This part guides the lock pin that holds the head spindle of a welding lathe. It is fixed in a 15 mm steel cabinet wall, whose outer face is the datum. The 20 mm pin slides 40 mm through it into a rotating plate that starts 87 mm outside the wall. It runs in a bought flanged bronze bush, 24 outside with a 12 mm seat, which should sit about 25 mm out toward the plate. A second guide, on a bracket about 160 mm inside the datum, keeps the pin in line. A ball plunger, M8 × 16, has to meet the pin from above, 30 mm inside the datum. The spindle's bearing unit comes within 33 mm of the pin's axis. With the drive creeping against the pin, the bronze bush takes 2.2 kN sideways. We need 25 a year.

A plain sleeve turned from S235 bar does this, and it welds readily into the wall. It is 70 mm long: 25 stand outside and carry the bronze bush close to the plate, which shortens the pin's overhang, and 30 stand inside and hold the plunger.

The bore is 24 mm right through, so it seats the bronze bush at the outer end and clears the pin elsewhere. It is reamed after welding, from the jig of the spindle's bearings, because welding would pull a finished bore out of line.

An outside diameter of 36 leaves a 6 mm wall, enough for nearly five turns of the plunger's M8 thread, and stays clear of the bearing unit. The 2.2 kN at 20 mm from the wall makes 44 N m, or 12 MPa in the sleeve. The thread lies 15 mm from the inner end.

CAD program (build123d, mm):

```python
"""Pin bush. z = 0 is its inner end, 45 mm inside the wall's outer face; z runs outward and x points up."""

from build123d import *

PLUNGER_D = 8
PIN_BUSH_D = 36
PIN_BUSH_L = 70
HEAD_PLUNGER = 15
BUSH_D = 24
RIGHT = (1, 0, 0)
CUT = Mode.SUBTRACT


def aim(at, way, across=None):
    """The place at a point whose z points that way."""
    return Plane(origin=at, z_dir=way, x_dir=across).location


def radial(r, angle, z):
    """A place on a round face, looking outward."""
    return Rot(0, 0, angle) * aim((r, 0, z), RIGHT)


def drilled(d, depth, *places):
    with Locations(*places):
        Cylinder(d / 2, depth, align=(Align.CENTER, Align.CENTER, Align.MAX), mode=CUT)


def turned(*points, mode=Mode.ADD):
    """A half section of (diameter, z) corners, revolved about z."""
    with BuildSketch(Plane.XZ, mode=Mode.PRIVATE) as half:
        Polygon(*[(d / 2, z) for d, z in points], align=None)
    revolve(half.sketch, Axis.Z, mode=mode)


with BuildPart() as bush:
    turned((0, 0), (PIN_BUSH_D - 1, 0), (PIN_BUSH_D, 0.5), (PIN_BUSH_D, PIN_BUSH_L - 0.5), (PIN_BUSH_D - 1, PIN_BUSH_L), (0, PIN_BUSH_L))
    drilled(BUSH_D, PIN_BUSH_L, (0, 0, PIN_BUSH_L))
    drilled(PLUNGER_D, PIN_BUSH_D / 2, radial(PIN_BUSH_D / 2, 0, HEAD_PLUNGER))

result = bush.part
```
